A drone's aileron swings ±15° on one long hinge pin, which we need for both wings: 120 a year. Measuring outward from the inner face of the first wing rib, that rib spans 0 to 3 mm, a second one 350 to 353 mm, and a blind socket in the wing tip ends at 536 mm. The aileron fills the space between. Its rounded nose, which the pin runs through, is only 6 mm in radius at the outer end. Ribs, aileron and tip will be bored to suit the pin. It goes in from the tip end before the tip is bonded on. The control link pulls with up to 62 N near the first rib. Expect rain and frost.

The pin must be straight over half a metre, smooth and rustproof, so I take bright stainless rod and only saw it to length.

A 3 mm diameter leaves over 4 mm of plastic round it at the aileron's thin end. The load is small: 62 N across 7.1 mm² is 9 MPa of shear, and the aileron bears on the pin right beside the rib, so it hardly bends. A thinner rod would carry that too, but it would bow more easily when pushed through the long, hollow aileron.

The length is 538 mm. It reaches the bottom of the tip's socket and stands 2 mm past the first rib, so that rib bears on its full thickness. The tip closes the outer end, but the first rib's hole is open and would let the pin slide inward out of the tip. So its end is glued into the tip's socket with epoxy when the tip is bonded on, and the pin needs no head, groove or clip. At about 30 g each, steel is affordable here.

The model, in OpenSCAD:

```openscad
// Aileron rod, along z from its inner end, which lies 2 mm inboard of the first rib's inner face.
//
// WING_PANEL and RIBS are measured from the wing's root; the first rib that the rod meets is RIBS[AILERON_RIB].

$fn = 96;

WING_PANEL = 1326;
RIBS = [for (k = [0:5]) 274 + 175 * k];
AILERON_RIB = 3;
HINGE_ROD = 3;

AILERON_ROD = WING_PANEL - RIBS[AILERON_RIB] + 11;

module aileron_rod() {
    cylinder(d = HINGE_ROD, h = AILERON_ROD);
}

aileron_rod();
```
